A robot arm's cables run along its outside and are held at four places. At each, a steel strap is screwed down on a flat face. We need the soft piece inside the strap.

The strap's room is 54 mm wide, 24 high and 20 long, with a bend radius of 2.5 inside. Its roof is 2.28 mm thick and has an 8 mm hole in the middle. Through it run, side by side and in this order, a power bundle of 18.5 mm, a signal bundle of 10.5 mm and an air hose of 8 mm.

The cables tug lengthwise whenever the arm swings, and must neither slip nor chafe. They already carry their plugs when the clamp goes on. Expect oil, coolant and brass dust. 6,000 pieces a year.

Nothing can be threaded over the plugs, so each bore is open to the underside by a 1.5 mm slit. The block is pushed over the cables, and the flat face closes the slits when the strap is screwed down.

NBR withstands oil and grips without cutting the sheaths. At 6,000 a year it is compression moulded in one piece, with all bores parallel so the cores draw straight.

The block is 24.5 mm high in a room of 24, so the strap squeezes it by 0.5 mm onto the cables. The three bores take 37 of the 54 mm width. The rest goes into walls of 2.75 to 5.75 mm. All bores lie 12 mm above the seat.

A 7.8 mm stud on top enters the hole in the strap's roof and stops the block from creeping out lengthwise.

The part in build123d (millimetres):

```python
"""Clamp insert, standing on end: the cables run along z, and y is the height above the flat face."""

import math
from collections import namedtuple
from build123d import *

X, Y, Z = Vector(1, 0, 0), Vector(0, 1, 0), Vector(0, 0, 1)
Side = namedtuple("Side", "way u v n")
UP = Side(Z, X, Y, Z)
LEFT = Side(Y, X, Z, Y)
CENTRE = [(0, 0)]


def oblong(u0, u1, v0, v1, radius=0):
    return [(u0, v0, radius), (u1, v0, radius), (u1, v1, radius), (u0, v1, radius)]


def seat(side, level, at=(0, 0)):
    """The place on a side, with z pointing out of it."""
    return Location(Plane(side.u * at[0] + side.v * at[1] + side.n * level, side.u, side.way))


BEND = 2.5
CLAMP_BLOCK = (54, 24, 20)  # width, height, length along the cables
SQUEEZE = 0.5
SLIT = 1.5
CLAMP_STUD = 8
CLAMP_BORES = {"power": (-15, 18.5), "signal": (3, 10.5), "air": (18, 8)}


def path(outline):
    """An outline's corners worked out: (start, middle or None, end) each. A third value rounds a corner, a negative one chamfers it."""
    out = []
    for a, b, c in zip([outline[-1], *outline], outline, [*outline[1:], outline[0]]):
        corner, size = Vector(*b[:2]), b[2] if b[2:] else 0
        back, on = (Vector(*a[:2]) - corner).normalized(), (Vector(*c[:2]) - corner).normalized()
        half = math.acos(max(-1, min(1, back.dot(on)))) / 2
        leg = size / math.tan(half) if size > 0 else -size
        middle = corner + (back + on).normalized() * (size / math.sin(half) - size) if size > 0 else None
        out.append((corner + back * leg, middle, corner + on * leg))
    return out


def drawn(outline, origin, u, v):
    place, turns, edges = lambda p: origin + u * p.X + v * p.Y, path(outline), []
    for (start, middle, end), (following, _, _) in zip(turns, [*turns[1:], turns[0]]):
        if middle is not None:
            edges.append(Edge.make_three_point_arc(place(start), place(middle), place(end)))
        elif (end - start).length > 1e-6:
            edges.append(Edge.make_line(place(start), place(end)))
        if (following - end).length > 1e-6:
            edges.append(Edge.make_line(place(end), place(following)))
    return Face(Wire(edges))


def sketch(side, level, outline):
    return drawn(outline, side.n * level, side.u, side.v)


def prism(side, start, end, outline, mode=Mode.ADD):
    extrude(sketch(side, start, outline), end - start, dir=side.n, mode=mode)


def rounds(side, start, end, d, places=CENTRE, draft=0, mode=Mode.ADD):
    """Round bosses, or plain holes, from one level to another; with draft they narrow toward the end."""
    length, way = abs(end - start), side.n * math.copysign(1, end - start)
    with Locations(*[seat(side._replace(way=way), start, at) for at in places]):
        if draft:
            Cone(d / 2, d / 2 - length * math.tan(math.radians(draft)), length, align=(Align.CENTER, Align.CENTER, Align.MIN), mode=mode)
        else:
            Cylinder(d / 2, length, align=(Align.CENTER, Align.CENTER, Align.MIN), mode=mode)


def holes(side, start, end, d, places=CENTRE):
    rounds(side, start, end, d, places, mode=Mode.SUBTRACT)


width, height, length = CLAMP_BLOCK
with BuildPart() as piece:
    prism(UP, 0, length, oblong(-width / 2, width / 2, 0, height + SQUEEZE, BEND))
    rounds(LEFT, height, height + 3, CLAMP_STUD - 0.2, [(0, length / 2)])
    for across, d in CLAMP_BORES.values():
        holes(UP, 0, length, d, [(across, height / 2)])
        prism(UP, 0, length, oblong(across - SLIT / 2, across + SLIT / 2, 0, height / 2), Mode.SUBTRACT)

result = piece.part
```
